Job: the heel half of a toy penguin's right foot, fixed to the outside of an eggshell. Datum: the toy's upright axis, floor z = 0, y forward, in mm. The eggshell is round, of radius 48.9 at z = 10, 57.4 at 20 and 61.6 at 32. It has a 5 mm pocket at x = 34, z = 17 with its floor at y = 39.5, and a 3.3 hole at x = 27.8, z = 19.5. An ST2.2 × 8 screw comes forward through the pocket's 1.8 floor.

The sole half is cemented on. Their seam is an upright plane through (37, 63, 21.5), turned 25 degrees outward, and the sole's edge there is an ellipse 38.6 wide and 41 high with a tongue 1.5 high inside it. The foot must not touch the floor, because the toy stands on its base. A child may pull down with 70 N at the toe, y = 79. We need 100,000 a year.

The foot hangs beside a curved shell, so the joint decides the shape. From the oval heel I run a hollow ankle, about 18 mm across, back to the eggshell, and give its floor the shell's own curve so that it seats all round.

One screw draws it down. Its boss is 4.6 mm across and 11 long, and sits in the shell's pocket; 6.2 mm of the screw enters its 1.8 pilot. A 3.1 mm peg beside it stops the foot from turning. At the toe, 70 N pries with about 70 × 42 / 6 = 490 N on that screw, or 16 MPa over some 30 mm² of thread, if pocket and peg do not help. It needs a pull test.

ABS, injection moulded, cements well to the sole. The ankle's wall is 1.8 mm; the oval is skewed, so its wall runs from 1.4 to 2.3. Behind the ankle's floor the boss widens forward by 0.6 degrees. Inside the ankle it narrows by 0.6 degrees toward its closed end, to 4.4 mm, because the mould's core leaves forward; if it widened all the way, it would catch on that core by about 0.05 mm a side. The seam has a rebate 1.7 deep for the sole's tongue. The lowest point stays 1 mm above the floor.

The model, in CadQuery:

```python
"""Foot right. The origin is the toy's point (37, 63, 21.5), on the seam; the axes point as the toy's do."""

import math
import cadquery as cq

WALL = 1.8
DRAFT = 0.6
LIP_HIGH = 1.5
LIP_LAND = 0.85
PLAY = 0.2
CHAMFER = 0.3  # lead-in of the screw's pilot
PILOT = 1.8
BOSS_D = 4.6
EGG = ((31, 0), (40.3, 4), (48.9, 10), (57.4, 20), (61.6, 32), (62.2, 40), (61.2, 48), (58.9, 56), (56, 62))
FOOT_AT, FOOT_SIZE, FOOT_SPLAY = (37, 63, 21.5), (17.5, 14, 20.5), 25
ANKLE_AT, ANKLE_SIZE, ANKLE_SPAN, ANKLE_DRAFT = (33, 20.5), (8.7, 9.2), (30, 75), 2  # a hollow stub that lies on the eggshell: x and z; half width and height; from and to what y
FOOT_SCREW, FOOT_BOSS = (34, 17, 39.5), 11  # x, z, and the y at which the boss ends; its length
FOOT_PEG, FOOT_PEG_D = (27.8, 19.5, 46), 3.2


def polar(radius, degrees):
    return radius * math.cos(math.radians(degrees)), radius * math.sin(math.radians(degrees))


def tan(degrees):
    return math.tan(math.radians(degrees))


def contour(outline, inset=0, count=20):
    """Points along an outline, moved inward by inset."""
    line = cq.Edge.makeSpline([cq.Vector(*p) for p in outline])
    points = []
    for k in range(count + 1):
        spot, along = line.positionAt(k / count), line.tangentAt(k / count)
        points.append((spot.x - inset * along.y, spot.y + inset * along.x))
    return points


def skin(outline, inset=0):
    """The front half of the solid of revolution between an outline and the axis."""
    points = contour(outline, inset)
    return (
        cq.Workplane("XZ")
        .moveTo(0, points[0][1])
        .lineTo(*points[0])
        .spline(points[1:], includeCurrent=True)
        .lineTo(0, points[-1][1])
        .close()
        .revolve(180, (0, 0, 0), (0, 1, 0))
    )


def rod(x, z, y0, y1, d, draft=0):
    """Diameter d at y0, growing by the draft toward y1."""
    start, direction, length = cq.Vector(x, y0, z), cq.Vector(0, y1 - y0, 0), abs(y1 - y0)
    if draft:
        return cq.Solid.makeCone(d / 2, d / 2 + length * tan(draft), length, start, direction)
    return cq.Solid.makeCylinder(d / 2, length, start, direction)


def foot_plane():
    c, s = polar(1, FOOT_SPLAY)
    return cq.Plane(origin=(0, 0, 0), xDir=(c, -s, 0), normal=(s, c, 0))


def foot_oval(inset=0):
    wide, deep, high = (half - inset for half in FOOT_SIZE)
    ball = cq.Workplane("XZ").sphere(1).val()
    stretch = cq.Matrix([[wide, 0, 0, 0], [-wide * tan(FOOT_SPLAY), deep, 0, 0], [0, 0, high, 0]])
    return cq.Workplane(obj=ball.transformGeometry(stretch))


def foot_rim(inset):
    return cq.Workplane(foot_plane()).ellipse(
        (FOOT_SIZE[0] - inset) / polar(1, FOOT_SPLAY)[0], FOOT_SIZE[2] - inset
    ).val()


def ankle(inset=0):
    """The stub from a right heel to the eggshell."""
    (x, y, z), (near, far) = FOOT_AT, ANKLE_SPAN
    wide, high = (half - inset for half in ANKLE_SIZE)
    grow = (far - near) * tan(ANKLE_DRAFT)
    return (
        cq.Workplane("XZ", origin=(ANKLE_AT[0] - x, near - y, ANKLE_AT[1] - z))
        .ellipse(wide, high)
        .workplane(offset=near - far)
        .ellipse(wide + grow, high + grow)
        .loft()
    )


def behind_heel(inset):
    """The eggshell, in a right foot's coordinates."""
    return skin(EGG, inset).translate(tuple(-c for c in FOOT_AT))


x, y, z = FOOT_AT
screw, peg = ((at[0] - x, at[1] - z, at[2] - y) for at in (FOOT_SCREW, FOOT_PEG))

room = foot_oval(WALL).union(ankle(WALL)).cut(behind_heel(-WALL))

heel = (
    foot_oval()
    .union(ankle())
    .cut(behind_heel(-0.03))  # the ankle's floor has the eggshell's curve
    .union(rod(*peg, peg[2] + FOOT_BOSS, FOOT_PEG_D - PLAY / 2))
    .union(rod(*screw, screw[2] + FOOT_BOSS, BOSS_D, DRAFT))  # the room cuts it off at the ankle's floor
    .cut(room)
    .union(rod(*screw[:2], screw[2] + WALL, screw[2] + FOOT_BOSS, BOSS_D, -DRAFT))  # inside the ankle the boss narrows forward, the way the core leaves
)

# only what lies behind the seam
heel = heel.intersect(cq.Workplane(foot_plane()).rect(100, 100).extrude(-50))
heel = heel.cut(cq.Solid.extrudeLinear(foot_rim(LIP_LAND), [], cq.Vector(0, -(LIP_HIGH + PLAY), 0)))

# the screw's pilot, with its lead-in
heel = heel.cut(rod(*screw, screw[2] + FOOT_BOSS - WALL, PILOT, -DRAFT))
heel = heel.cut(rod(*screw, screw[2] + 2 * CHAMFER, PILOT + 2 * CHAMFER, -45))

result = heel
```
